Inside a robot's wrist, a motor turns a long thin shaft with a bevel pinion at its far end. A rigid coupling is to join the two in line.

Measured from the motor's flange:
- Motor shaft: 19 mm, from a 27 mm shoulder at 5 mm to its end at 36 mm.
- Driven shaft: 19 mm, from its end at 70 mm to a 20.6 mm shoulder at 95 mm.
- Each has a 6 × 6 × 18 key, the two in line.
- 30 Nm peak, both ways, up to 5,500 rpm.
- The pinion pushes back with about 0.4 kN. The motor's bearings must take this, as the driven shaft has no thrust bearing.
- From 56 mm on, the coupling runs inside a tube of 30 mm bore that turns at another speed.
- The motor is pushed on last, blind.

2,000 a year.

The coupling has to carry thrust as well as torque, so it fills the gap between the two shoulders: 95 - 5 = 90 mm. The bevel's push then goes from shoulder to shoulder into the motor.

Outside it can't grow much. At 28 mm it runs 1 mm clear of the tube, and the rim of its set screw, which stands out by 0.5 mm, only 0.3 mm. That leaves 1.3 mm of wall at the keyway's corners, the thinnest place, and is why I choose 42CrMo4 over a plain steel. At 30 Nm the key presses with 30 / 0.0095 = 3.2 kN, about 105 MPa on its flank.

One keyway is broached through the full length, so both keys line up and the motor can slide in blind. A single M5 set screw, 78 mm from the motor end, fixes the coupling to the driven shaft. It goes in with threadlocker, as less than half a turn outward would bring it onto the tube. The motor end stays free to slide. The piece is turned from bar, with a reamed bore.

The part in CadQuery (millimetres):

```python
"""Long coupling. z = 0 is its motor end, which lies 5 mm from the motor's flange."""

import cadquery as cq

LEAD_IN = 0.6
KEY_6 = (6, 6, 18, 3.5)
LENGTH, OUTSIDE, BORE = 90, 28, 19  # leads the bevel's thrust to the shoulder of the motor shaft
THREAD, THREAD_Z = 5, 78

reach = BORE / 2 - KEY_6[3] + KEY_6[1] + 0.3

# turned sleeve, with a lead-in on every edge
part = (
    cq.Workplane("XY")
    .circle(OUTSIDE / 2)
    .circle(BORE / 2)
    .extrude(LENGTH)
    .faces("<Z or >Z")
    .edges()
    .chamfer(LEAD_IN)
)

# keyway on the +x side, along the whole bore
keyway = cq.Workplane("XY").box(reach, KEY_6[0], LENGTH, centered=(False, True, False))

# M5 through the +y wall
tapped = (
    cq.Workplane("XZ", origin=(0, 0, THREAD_Z))
    .circle(THREAD / 2)
    .extrude(-(OUTSIDE / 2 + 0.5))
)

result = part.cut(keyway).cut(tapped)
```
